In our pipette, eight pistons hang by their heads in a moving plate. We need the piece that holds them down through a rubber pad, so that they follow the plate in both directions without play.

The heads are 1.5 mm across on a 5.5 mm radius round the lead screw. The pad on top of them is 13.4 mm outside and 7.3 mm inside, and must be squeezed evenly by 0.3 mm. Two posts, 4.2 mm across and 18 mm apart, set that height; each has a 1.3 mm hole for a thread-forming screw. In the middle a nut rises through the piece, and the O-ring round it is 6.6 mm across and is fitted afterwards. A 2.5 mm guide rod passes 9.3 mm from the axis, square to the line of the posts.

Seal drag on all pistons together is about 5 N. The pipette is used indoors at 15 to 35 °C and must not be autoclaved. Annual quantity is 3,000.

What matters is that the piece stays flat between two screws 18 mm apart, because any bow takes squeeze from the pad. It is cut by laser from 1 mm stainless 304 sheet. At 3,000 a year a flat outline needs no tool of its own.

Beside the centre hole two strips of 3.1 mm remain. If 15 N sat in the middle, the 5 N of drag plus a guess for the squeezed pad, they would see 15 x 18 / 4 = 67.5 N mm on 1.03 mm³, or 65 MPa, and bow by about 0.02 mm. That is small beside the 0.3 mm squeeze.

The outline is a 14.4 mm disc with two ears for the screws, trimmed to 13.4 mm across the other way. It covers all eight heads and passes the guide rod with 1.3 mm to spare. The centre hole is 7.2 mm, so the piece can be lifted off over the nut's O-ring. The screw holes are 2 mm, for 1.6 mm screws, and the corners where the ears join are rounded by 1 mm.

The part in build123d (millimetres):

```python
"""Retainer."""

from build123d import *

PLATE_R = 7.2
PLATE_HALF = 6.7
PLATE_EAR = 4.2
HUB_D = 7
PLATE_SCREWS = 18
RETAINER_T = 1

with BuildPart() as retainer:
    with BuildSketch() as plan:
        Circle(PLATE_R)
        SlotCenterToCenter(PLATE_SCREWS, PLATE_EAR)
        fillet(plan.vertices().filter_by(lambda v: abs(v.X) < PLATE_R and abs(v.Y) > 1), 1)
        Rectangle(2 * PLATE_SCREWS, 2 * PLATE_HALF, mode=Mode.INTERSECT)
    extrude(amount=RETAINER_T)
    Hole(HUB_D / 2 + 0.1)
    with GridLocations(PLATE_SCREWS, 0, 2, 1):
        Hole(1)

result = retainer.part
```
